Draughts between an instrument's lid and its deck would cool the outer samples of a plate. A flexible skirt under the lid should close the gap. Positions are from the centre of the lid's window.

1. The window is 94 mm front to back and 135 mm across. A heated plate at up to 110 °C moves through it.
2. With the lid shut, its flat underside is 5.5 mm above the deck.
3. To the left and right the deck begins 71.6 mm out. At the rear, and at the middle of the front, the first landing is a tray's edge, flush with the deck, 55.8 to 57.8 mm out.
4. The lid may run 1 degree past shut. Its hinge is 110.5 mm behind the centre.
5. The skirt may resist with only a few newtons, because the lid's latch and motor are small.
6. It meets dew, 70% ethanol and dilute bleach.

Plan for 1,000 a year.

The skirt must touch all round and still give way easily, so I made it a thin lip that folds. EPDM of 40 Shore A is soft enough, and stands the heat, the ethanol and the bleach.

**Lip.** It flares 6 mm outward over a drop of 4.8 mm and is about 1 mm thick. At that angle it bends outward when the lid comes down. An upright wall would be squeezed on its edge and push back much harder. The same bending takes up the extra 3 mm at the front when the lid runs past shut.

**Height.** It is 5.8 mm high in a gap of 5.5 mm, so it lies on with 0.3 mm to spare.

**Outline.** The lip measures 114 x 154 mm. That puts it on the tray's narrow edge at front and rear, and on the deck at the sides.

**Root.** A flat ring 1 mm thick and at least 3.5 mm wide surrounds the window, for bonding to the lid.

It is compression moulded. The mould parts at the lip's tip, the widest point, so neither half is undercut.

CAD program (CadQuery, mm):

```python
"""Rim. A thin, widely flared lip that keeps draughts from the plate: it just lies on deck and tray, and folds with a few newtons.

The origin is on the lid's underside, 0.5 mm in front of the centre of the window; the front is at -x, and the lip hangs toward -z.
"""

import cadquery as cq

TOP = 113
BLOCK_X = -6
LID_Z = 118.5
RIM_X, RIM_ROOT, RIM_LIP, RIM_BASE, LID_WINDOW = -6.5, (102, 142, 9), (114, 154, 15), 1, (94, 135, 5)
RIM_H = LID_Z - TOP + 0.3


def slab(length, width, r, z, x=0):
    """A box between the limits z, with rounded upright corners."""
    return (
        cq.Workplane("XY", origin=(x, 0, z[0]))
        .box(length, width, z[1] - z[0], centered=(True, True, False))
        .edges("|Z")
        .fillet(r)
    )


def flare(*insets):
    root, lip = (
        cq.Sketch().rect(length - 2 * inset, width - 2 * inset).vertices().fillet(r - inset)
        for (length, width, r), inset in zip((RIM_ROOT, RIM_LIP), insets)
    )
    return (
        cq.Workplane("XY", origin=(0, 0, -RIM_BASE))
        .placeSketch(root, lip.moved(cq.Location((0, 0, RIM_BASE - RIM_H))))
        .loft(ruled=True)
    )


def rim_hollow():
    window = slab(*LID_WINDOW, (-RIM_H, 0), x=BLOCK_X - RIM_X)
    return flare(1.6, 1.4).union(window)


result = slab(*RIM_ROOT, (-RIM_BASE, 0)).union(flare(0, 0)).cut(rim_hollow())
```
